Outer body of the manifold half of a blind-mate coolant connector. Distances run rearwards from the shut valve's flat face.

- Screws into an SAE J1926 dash 10 port: 7/8-14 UNF, stud 12.7 mm, O-ring 19.18 × 2.46. Tightened by spanner.
- Receives a 14.3 mm plug nose in a 14.36 to 14.38 mm bore. The nose tip (13.8 mm) may arrive 2.15 mm off axis.
- At full depth the plug's front face stands at -9.0 mm. The body must stop it after 0.5 mm of overrun.
- Two O-rings, bore 14, cord 1.5, seal on the nose. When shut, the rear one seals on a 14.3 mm sleeve.
- The sleeve stops on a 45° shoulder starting at 4.3 mm. Its 16.1 mm skirt ends at 13.5 mm and moves back 13.7 mm.
- A stem flange, 16.9 mm across, lies from 32.6 to 33.8 mm with 0.15 mm end play. A 17 mm DIN 472 circlip, 1 mm thick, sits behind it.
- 16 bar working, 48 bar burst; water or glycol to 65 °C.
- 100,000 a year.

The bore must guide, seal and stop, so its running surfaces and the stud are turned in one chucking from 316 bar, which suits the coolant. Mouth and waist follow in a second, then six flats, 25 mm across, are milled.

The mouth lies 8.5 mm ahead of the valve face, which gives the 0.5 mm overrun. Its funnel opens to 19.5 mm at 30° a side and catches the tip up to (19.5 - 13.8) / 2 = 2.9 mm off, against 2.15 mm asked.

Both ring grooves are 16.9 mm across and 2 mm wide, so a 1.5 mm cord is squeezed to 1.3 mm, or 13%. The front groove ends at the valve face, so the nose fills its ring as the faces meet. The rear one starts 1.5 mm behind.

A 45° cone leads to the 16.3 mm chamber and stops the sleeve. The 17 mm rear bore leaves a step for the stem flange. At the stud's neck the wall is 1.65 mm: 4.8 × 16.3 / 3.3 = 24 MPa at 48 bar.

The part in FreeCAD (millimetres):

```python
"""Socket body. z runs rearwards from its mouth, which lies 8.5 mm ahead of the shut valve's flat face."""

import math
import FreeCAD as App
import Part
from FreeCAD import Vector

BREAK = 0.2  # edge break
END_PLAY = 0.15  # of the stem's flange
SOCKET_BORE = 14.37
SOCKET_THREAD = 25.4 * 7 / 8
SOCKET_STUD = 12.7
SOCKET_NECK_D, SOCKET_NECK_W = 19.6, 2.7
GROOVE_W = 2
GROOVE_EDGE = 0.15
BORE_GROOVE_D = 16.9
CONE_ANGLE, BLEND_R = 30, 3  # funnel, a side, and its blend into the bore
SOCKET_L, SOCKET_D = 44.5, 25.7
MOUTH_D, MOUTH_L, LIP_L, LIP_ANGLE = 22.7, 7.4, 2, 15
WAIST_D, WAIST_AT, WAIST_R = 19.8, 13.2, 1
SHOULDER_AT, BEVEL_L, BEVEL_ANGLE, SOCKET_RIM = 19.9, 1.3, 30, 0.3
SOCKET_AF = 25
SOCKET_FLATS_TO = 26.6
FUNNEL_D = 19.5
VALVE_AT = 8.5  # flat face of the shut valve: the nose meets it as it fills the outer bore ring, so that little air is shut in
BORE_LAND = 1.5  # between the ring grooves: the closing sleeve fills the rear ring before it reaches the O-ring on the stem's head
SLEEVE_STOP_AT, CHAMBER_D = 12.8, 16.3
BORE_GROOVES_AT = VALVE_AT - GROOVE_W, VALVE_AT + BORE_LAND
STEM_FLANGE_T = 1.2
SOCKET_CLIP = dict(bore=17, groove=17.8, lug=3.9, back=2.1, hole=1.7, gap=4.4)
CLIP_T, CLIP_SLOT, CLIP_EDGE = 1, 1.1, 1.2


def run(d0, d1, angle):
    """Length of a cone between two diameters."""
    return abs(d1 - d0) / 2 / math.tan(math.radians(angle))


def rise(length, angle):
    """Change of diameter along a cone."""
    return 2 * length * math.tan(math.radians(angle))


SOCKET_CLIP_AT = SOCKET_L - CLIP_EDGE - CLIP_T
STEM_FLANGE_AT = SOCKET_CLIP_AT - STEM_FLANGE_T


def stud(thread, neck_d, neck_w, length):
    """Outline of a threaded stud from its end to its shoulder: chamfer, thread, chamfer, neck."""
    chamfer_l = run(neck_d, thread, 45)
    return [(neck_d, 0), (thread, chamfer_l), (thread, length - neck_w - chamfer_l), (neck_d, length - neck_w), (neck_d, length)]


MOUTH_LINE = [(MOUTH_D - rise(LIP_L, LIP_ANGLE), 0), (MOUTH_D, LIP_L), (MOUTH_D, MOUTH_L), (WAIST_D, WAIST_AT), (WAIST_D, SHOULDER_AT, WAIST_R),
              (SOCKET_D - rise(BEVEL_L, BEVEL_ANGLE), SHOULDER_AT), (SOCKET_D, SHOULDER_AT + BEVEL_L)]
SOCKET_RIM_LINE = [(SOCKET_D, SOCKET_L - SOCKET_STUD - SOCKET_RIM), (SOCKET_D - 2 * SOCKET_RIM, SOCKET_L - SOCKET_STUD)]
SOCKET_STUD_LINE = [(d, SOCKET_L - z) for d, z in reversed(stud(SOCKET_THREAD, SOCKET_NECK_D, SOCKET_NECK_W, SOCKET_STUD))]
FUNNEL_LINE = [(FUNNEL_D, 0), (SOCKET_BORE, run(FUNNEL_D, SOCKET_BORE, CONE_ANGLE), BLEND_R)]
CHAMBER_LINE = [(SOCKET_BORE, SLEEVE_STOP_AT), (CHAMBER_D, SLEEVE_STOP_AT + run(SOCKET_BORE, CHAMBER_D, 45)),
                (CHAMBER_D, STEM_FLANGE_AT - END_PLAY), (SOCKET_CLIP["bore"], STEM_FLANGE_AT - END_PLAY),
                (SOCKET_CLIP["bore"], SOCKET_L - BREAK), (SOCKET_CLIP["bore"] + 2 * BREAK, SOCKET_L)]


def section(outline):
    """Half section between an outline and the axis, ready to revolve."""
    start, end = Vector(0, 0, outline[0][1]), Vector(0, 0, outline[-1][1])
    points = [start, *[Vector(d / 2, 0, z) for d, z, *_ in outline], end]
    edges = []
    last = start
    for i, (_, _, *radius) in enumerate(outline, 1):
        corner = points[i]
        if radius:
            r = radius[0]
            back = (points[i - 1] - corner).normalize()
            ahead = (points[i + 1] - corner).normalize()
            inward = (back + ahead).normalize()
            half_angle = back.getAngle(ahead) / 2
            reach = r / math.tan(half_angle)
            arc_start, arc_end = corner + back * reach, corner + ahead * reach
            arc_middle = corner + inward * (r / math.sin(half_angle) - r)
            edges.append(Part.LineSegment(last, arc_start).toShape())
            edges.append(Part.Arc(arc_start, arc_middle, arc_end).toShape())
            last = arc_end
        else:
            edges.append(Part.LineSegment(last, corner).toShape())
            last = corner
    edges.append(Part.LineSegment(last, end).toShape())
    edges.append(Part.LineSegment(end, start).toShape())
    return Part.Face(Part.Wire(edges))


def seal_groove(land_d, floor_d, z):
    """Section of an O-ring groove with both edges broken, ready to revolve."""
    land, floor = land_d / 2, floor_d / 2
    edge = land + math.copysign(GROOVE_EDGE, floor - land)
    corners = [
        (land, z - GROOVE_EDGE), (edge, z), (floor, z), (floor, z + GROOVE_W), (edge, z + GROOVE_W),
        (land, z + GROOVE_W + GROOVE_EDGE)]
    points = [Vector(x, 0, height) for x, height in corners]
    return Part.Face(Part.makePolygon(points + points[:1]))


def turned(face):
    """Solid of revolution about the z axis."""
    return face.revolve(Vector(0, 0, 0), Vector(0, 0, 1), 360)


def six_flats(across, z, length):
    """What is milled away round a hexagon, from height z."""
    corner_r = across / 2 / math.cos(math.radians(30))
    corners = [Vector(corner_r * math.cos(math.radians(a)), corner_r * math.sin(math.radians(a)), z) for a in range(30, 390, 60)]
    hexagon = Part.Face(Part.makePolygon(corners + corners[:1])).extrude(Vector(0, 0, length))
    return Part.makeCylinder(across, length, Vector(0, 0, z)).cut(hexagon)


body = turned(section(MOUTH_LINE + SOCKET_RIM_LINE + SOCKET_STUD_LINE))
body = body.cut(turned(section(FUNNEL_LINE + CHAMBER_LINE)))
for z in BORE_GROOVES_AT:
    body = body.cut(turned(seal_groove(SOCKET_BORE, BORE_GROOVE_D, z)))
body = body.cut(Part.makeCylinder(SOCKET_CLIP["groove"] / 2, CLIP_SLOT, Vector(0, 0, SOCKET_L - CLIP_EDGE - CLIP_SLOT)))
body = body.cut(six_flats(SOCKET_AF, SHOULDER_AT, SOCKET_FLATS_TO - SHOULDER_AT))

result = body.removeSplitter()
Part.show(result)
```
